- Keeps grass and dust out of a small gearbox under a drone's propeller, and passes the clamping force from the gearbox to the arm around it.
- Datum: rotor axis, on the gearbox's rim; z up, mm.
- Gearbox: rim radius 9.1 outside, 8.25 inside, with three notches 3.1 wide and 1.3 deep at 0°, 90° and 270°.
- At 180° a motor sleeve, 5.5 wide at the rim, begins at radius 8.25 and stands 0.8 above the rim. The arm's hollow round it is open to the air through vents 2.6 across.
- Below, a wheel of radius 8 turns with its top at z −0.35. Its hub, 4.4 across, passes up through the cap at about 10,000 rpm.
- Above, the arm has a ledge at z 1.0 from radius 8.4 outwards, and an opening 8 across whose upper edge is at z 3.8.
- 1,200,000 needed a year, fitted by hand.

The space between rim and ledge is exactly 1.0 mm, so the cap is a 1.0 mm disc, 17.9 mm across. When the gearbox is pushed up, the disc's edge is pinched between the two and needs no screw or glue. PA6, injection moulded, is tough at this thickness.

A collar 7.8 mm across at its foot rises 2.4 mm, ends inside the arm's opening and leaves just over 0.1 mm all round. Its 5.2 mm hole clears the turning hub by about 0.4 mm. That makes a long, narrow path for grass and dust, without a seal that would rub and cost power.

Three lugs, 3 mm wide and 1.2 mm deep, drop into the rim's notches. They stay outside radius 8.25, clear of the wheel. With none at 180°, the cap goes on only one way round. On that side the disc has a notch 5.8 mm wide that goes in only to radius 8.1, which clears the motor sleeve by 0.15 mm and leaves the rest of the disc whole. The notch's inner edge is an arc, because the sleeve's end follows the rim's round inside. A plain straight cut at x −7.4 would clear the sleeve too, but it leaves a slit up to 0.85 mm wide and 7.3 mm long inside the rim, through which dust and thin grass from the arm's vents can reach the gears. The notch leaves 0.15 mm there, less than the gap round the hub.

The mould parts at the underside and needs no side core.

The part in FreeCAD (millimetres):

```python
"""Carrier cap."""

import math
import FreeCAD as App
import Part
from FreeCAD import Vector

DRAFT = 1.0
CROWN_H = 14.3
CARRIER_R = 9.15
CARRIER_WALL = 0.9
CARRIER_HIGH = 10.5
CAP_R, CAP_T, CAP_COLLAR_D, CAP_HOLE = 8.95, 1, 7.8, 5.2
CAP_LUG_ANGLES, CAP_LUG_W, CAP_LUG_H = (0, 90, 270), 3, 1.2
CAP_NOTCH_W, CAP_NOTCH_R = 5.8, 8.1  # clears the motor sleeve by 0.15


def tan(degrees):
    return math.tan(math.radians(degrees))


def cap_lugs(r):
    """Lugs under the cap."""
    x0, y1 = CARRIER_R - CARRIER_WALL, CAP_LUG_W / 2
    z0, z1 = 0.3, -CAP_LUG_H
    by = (z0 - z1) * tan(DRAFT)
    # the wedge narrows along its y axis, which is then turned up to z
    lug = Part.makeWedge(x0 + by, z1, -y1 + by, -y1, x0,
                         r - by, z0, y1 - by, y1, r)
    lug = lug.rotated(Vector(0, 0, 0), Vector(1, 0, 0), 90)
    return [lug.rotated(Vector(0, 0, 0), Vector(0, 0, 1), angle) for angle in CAP_LUG_ANGLES]


notch_y = CAP_NOTCH_W / 2
outer_x = -math.sqrt(CAP_R**2 - notch_y**2)
inner_x = -math.sqrt(CAP_NOTCH_R**2 - notch_y**2)
a, b = Vector(outer_x, -notch_y, 0), Vector(outer_x, notch_y, 0)
c, d = Vector(inner_x, notch_y, 0), Vector(inner_x, -notch_y, 0)
outline = Part.Wire([
    Part.Arc(a, Vector(CAP_R, 0, 0), b).toShape(),
    Part.LineSegment(b, c).toShape(),
    Part.Arc(c, Vector(-CAP_NOTCH_R, 0, 0), d).toShape(),  # gives the notch a round inner edge, like the sleeve's end
    Part.LineSegment(d, a).toShape(),
])
cap = Part.Face(outline).extrude(Vector(0, 0, CAP_T))
cap = cap.fuse(cap_lugs(CAP_R)).removeSplitter()

collar_h = CROWN_H - CARRIER_HIGH - CAP_T - 0.4
collar = Part.makeCone(CAP_COLLAR_D / 2, CAP_COLLAR_D / 2 - collar_h * tan(DRAFT), collar_h, Vector(0, 0, CAP_T))
cap = cap.fuse(collar).removeSplitter()
cap = cap.cut(Part.makeCylinder(CAP_HOLE / 2, CAP_T + collar_h + 2, Vector(0, 0, -1)))

result = cap
Part.show(result)
```
